In a gripper, a hardened stainless rack slides 25 mm back and forth in an aluminium channel. Design the bearing surface on the channel's floor.

Take x along the travel and y across it, from the drive pinion's axis. The floor runs from y = 6 to 16.5 over the full length. Between x = -28.5 and 28.5 it widens to y = 23, with 2.6 mm corner radii. A round opening of 8.5 mm radius for the pinion cuts into its front edge. At (0, 16.5) a 6 mm spring plunger comes up through the floor to press on the rack.

The rack is 43 mm long and reaches from x = -33.5 shut to 34.5 open. Its sliding plane lies 1.05 mm above the floor, and the total play is only 0.1 mm. A full grip tilts the rack and presses up to 440 N near one end. There is grease, but splashes may reach it. Two a gripper, 8,000 a year.

The height leaves room for a thin strip and a bond line: 1 mm of metal on 0.05 mm of adhesive. Screw heads would stand in the rack's way. Phosphor bronze runs well against hardened steel, bears the edge load and does not rust. Hard-rolled strip already has a close thickness, which matters with 0.1 mm of play, so the faces stay as rolled.

The outline follows the channel and its wide middle part, 0.2 mm inside the walls there. It runs from x = -33.5 to 33.5, which supports the rack over practically its whole travel. The front edge at y = 8.6 stays just clear of the pinion's opening.

A 6.4 mm hole lets the plunger through. Six 2 mm holes, spread along the path, hold grease and feed it back as the rack passes. Outline and holes are stamped, and tumbling removes the burrs that would scrape the grease away.

CAD program (build123d, mm):

```python
"""Floor liner."""

import math
from functools import cache
from build123d import *

RACK_ENDS = (-33.5, 9.5)
RACK_BACK = 16.3
WING_BACK, WING_ROOM, WING_CORNER = 23, 28.5, 2.6  # a wing widens each rack inside the body, and stops it when open
LINER = 1
LINER_EDGE = 8.6
GREASE_POCKET, GREASE_POCKETS = 2, [(-20, 12.5), (-20, 19.5), (-10, 19.5), (10, 19.5), (20, 19.5), (20, 12.5)]
PRELOAD_D = 6
PRELOAD_Y = 16.5


def contour(corners):
    """A closed outline as (point, radius of the arc that leads to it). A corner may end in "C" or "R" and a size."""
    steps = []
    for k, corner in enumerate(corners):
        here = Vector(corner[:2])
        if len(corner) == 2:
            steps.append((here, 0))
            continue
        back, on = ((Vector(c[:2]) - here).normalized() for c in (corners[k - 1], corners[(k + 1) % len(corners)]))
        rounded, size = corner[2] == "R", corner[3]
        leg = size / math.tan(math.radians(back.get_angle(on)) / 2) if rounded else size
        steps += [(here + back * leg, 0), (here + on * leg, math.copysign(size, back.cross(on).Z) * rounded)]
    return steps


def sketch(corners, plane=Plane.XZ):
    steps = contour(corners)
    with BuildSketch(plane) as section:
        with BuildLine():
            for (start, _), (end, radius) in zip(steps[-1:] + steps, steps):
                if radius:
                    RadiusArc(start, end, radius)
                else:
                    Line(start, end)
        make_face()
    return section.sketch


def winged(ends, front, back, wing_ends, wing_back):
    """The plan of a rack, of its channel or of a liner."""
    (start, end), (left, right), corner = ends, wing_ends, ("R", WING_CORNER)
    return [(start, front), (end, front), (end, back), (right, back, *corner), (right, wing_back, *corner), (left, wing_back, *corner), (left, back, *corner), (start, back)]


FLOOR_LINER_OUTLINE = [corner if corner[2:] else (*corner, "R", 1) for corner in
                       winged((RACK_ENDS[0], -RACK_ENDS[0]), LINER_EDGE, RACK_BACK, (0.2 - WING_ROOM, WING_ROOM - 0.2), WING_BACK - 0.2)]


@cache
def make_floor_liner():
    with BuildPart() as liner:
        extrude(sketch(FLOOR_LINER_OUTLINE, Plane.XY), LINER, dir=(0, 0, 1))
        with Locations((0, PRELOAD_Y)):
            Hole(PRELOAD_D / 2 + 0.2)
        with Locations(*GREASE_POCKETS):
            Hole(GREASE_POCKET / 2)
    return liner.part


result = make_floor_liner()
```
